Needed: 1,600 a year of the hinge half that carries the outer arm of a folding spraying drone. Measure x outward from the split between the halves, along the arm's axis, with z up.

- The inner half butts at x = 0. Its two lugs, 5.5 mm in radius, leave a slot 12.1 mm high about z = 0. A 5 mm spring pin stands at x = 0, y = 17.5.
- The arm folds 135° towards +y, onto a flat of the inner half that leans 22.5° to that half's axis.
- A locking sleeve comes over the split from inboard. Its M52 × 3 thread, 48.75 mm inside, covers x = 4 to 20 when tight.
- The arm tube, 40 mm outside, starts at x = 28 and has a 4.2 mm hole in each side at x = 59 for M4 screws.
- A rubber cable insert, 34 × 10 mm, is squeezed in at x = 17.5 to 27.5. Cables need a 25 mm clear way.
- The motor lifts with 212 N at x = 326.
- Rain and crop chemicals.

The sleeve's thread settles the outside. The knuckle is 48 mm across, so the 48.75 mm thread passes over it, and a taper then leads up to the M52 × 3 thread, which ends at x = 21.

I turn the part from 7075-T6 bar, working from both ends, then mill the 12 mm tongue and ream its pin hole. Bare 7075 pits in rain and crop chemicals, so the finished part is anodised black.

The tube is bonded 40 mm deep in a 40.2 mm bore. At the socket's floor the moment is 212 N × 298 mm = 63 N m, and the 44 mm body there sees 25 MPa. At the mouth a ring of 47 mm thickens the wall from 1.9 to 3.4 mm, which gives the M4 side screws nearly five turns of thread instead of under three.

A 32 mm bore squeezes the cable insert by 2 mm. The end face stops the arm open, and a flat leaning 22.5° stops it folded.

The part in FreeCAD (millimetres):

```python
"""Outer hinge."""

import math
import FreeCAD as App
import Part
from FreeCAD import Vector

TUBE_D = 40
SOCKET_D, SOCKET_BORE, SOCKET_DEEP = 44, TUBE_D + 0.2, 40
SPLIT, INNER_L, OUTER_L = 424, 74, 68
OUTER_BOLT = SPLIT + 59
FOLD, PIN_Y, PIN_D, PIN_L = 135, 17.5, 5, 22
KNUCKLE_D, LUG_R, LUG_ROOT, LUG_ROOM, TONGUE_H = 48, 5.5, 3.2, 8.5, 12
WAY_D, LIGHT_BORE, LIGHT_FROM = 25, 32, 14
RING_D, RING_L = 47, 18  # the raised ring at the outer socket's mouth
THREAD_D = 52
THREAD_START = 6
THREAD_END = 21


def half_section(points):
    """Half the section of a turned piece, from (place along the axis, diameter)."""
    corners = [Vector(s, d / 2, 0) for s, d in points]
    return Part.Face(Part.makePolygon(corners + corners[:1]))


def holes(points, d, low, high):
    return [Part.makeCylinder(d / 2, high - low, Vector(x, y, low)) for x, y in points]


OUTER_KNUCKLE = [(-LUG_R, KNUCKLE_D), (THREAD_START, KNUCKLE_D), (THREAD_START + (THREAD_D - KNUCKLE_D) / 2, THREAD_D), (THREAD_END, THREAD_D)]
OUTER_RING = [(OUTER_L - RING_L, RING_D), (OUTER_L - 0.5, RING_D), (OUTER_L, RING_D - 1)]
OUTER_OUTSIDE = OUTER_KNUCKLE + [(THREAD_END, SOCKET_D), (OUTER_L - RING_L, SOCKET_D)] + OUTER_RING


def hinge_bore(length):
    """From the socket's mouth to the split."""
    floor = length - SOCKET_DEEP
    return [(length, SOCKET_BORE + 1), (length - 0.5, SOCKET_BORE), (floor, SOCKET_BORE), (floor, LIGHT_BORE),
            (LIGHT_FROM + 3, LIGHT_BORE), (LIGHT_FROM, WAY_D), (-LUG_R, WAY_D)]


def lug_root(along, out):
    """The fillet between the lug and a flat that runs from the pin: its ends on the flat and on the lug, and its middle."""
    pin = Vector(0, PIN_Y, 0)
    centre = pin + along * math.sqrt((LUG_R + LUG_ROOT) ** 2 - LUG_ROOT ** 2) + out * LUG_ROOT
    on_flat = centre - out * LUG_ROOT
    on_lug = pin + (centre - pin).normalize() * LUG_R
    middle = centre + ((on_flat + on_lug) * 0.5 - centre).normalize() * LUG_ROOT
    return on_flat, middle, on_lug


def knuckle_plan():
    """Seen along the pin: the split face, the lug, and the flat that stops the fold."""
    reach = 2 * INNER_L
    half_fold = math.radians(FOLD / 2)
    split_flat, split_middle, split_lug = lug_root(Vector(0, -1, 0), Vector(-1, 0, 0))
    stop_flat, stop_middle, stop_lug = lug_root(Vector(math.sin(half_fold), math.cos(half_fold), 0),
                                                Vector(-math.cos(half_fold), math.sin(half_fold), 0))
    lug_top = Vector(-LUG_R * math.cos(half_fold / 2), PIN_Y + LUG_R * math.sin(half_fold / 2), 0)
    corners = [split_flat, Vector(0, -THREAD_D, 0), Vector(reach, -THREAD_D, 0),
               Vector(reach, PIN_Y + reach / math.tan(half_fold), 0), stop_flat]
    edges = [Part.LineSegment(a, b).toShape() for a, b in zip(corners, corners[1:])]
    edges.append(Part.Arc(stop_flat, stop_middle, stop_lug).toShape())
    edges.append(Part.Arc(stop_lug, lug_top, split_lug).toShape())
    edges.append(Part.Arc(split_lug, split_middle, split_flat).toShape())
    return Part.Face(Part.Wire(edges))


def cut_knuckle(half, lug_h):
    plan = knuckle_plan().translated(Vector(0, 0, -THREAD_D))
    half = half.common(plan.extrude(Vector(0, 0, 2 * THREAD_D)))
    room = holes([(0, PIN_Y)], 2 * LUG_ROOM, lug_h / 2, THREAD_D)
    room += holes([(0, PIN_Y)], 2 * LUG_ROOM, -THREAD_D, -lug_h / 2)
    return half.cut(room)


half = half_section(OUTER_OUTSIDE + hinge_bore(OUTER_L)).revolve(Vector(0, 0, 0), Vector(1, 0, 0), 360)
half = cut_knuckle(half, TONGUE_H)
half = half.cut(holes([(0, PIN_Y)], PIN_D, -PIN_L, PIN_L))
half = half.cut(Part.makeCylinder(4 / 2, 2 * TUBE_D, Vector(OUTER_BOLT - SPLIT, -TUBE_D, 0), Vector(0, 1, 0)))

result = half.removeSplitter()
Part.show(result)
```
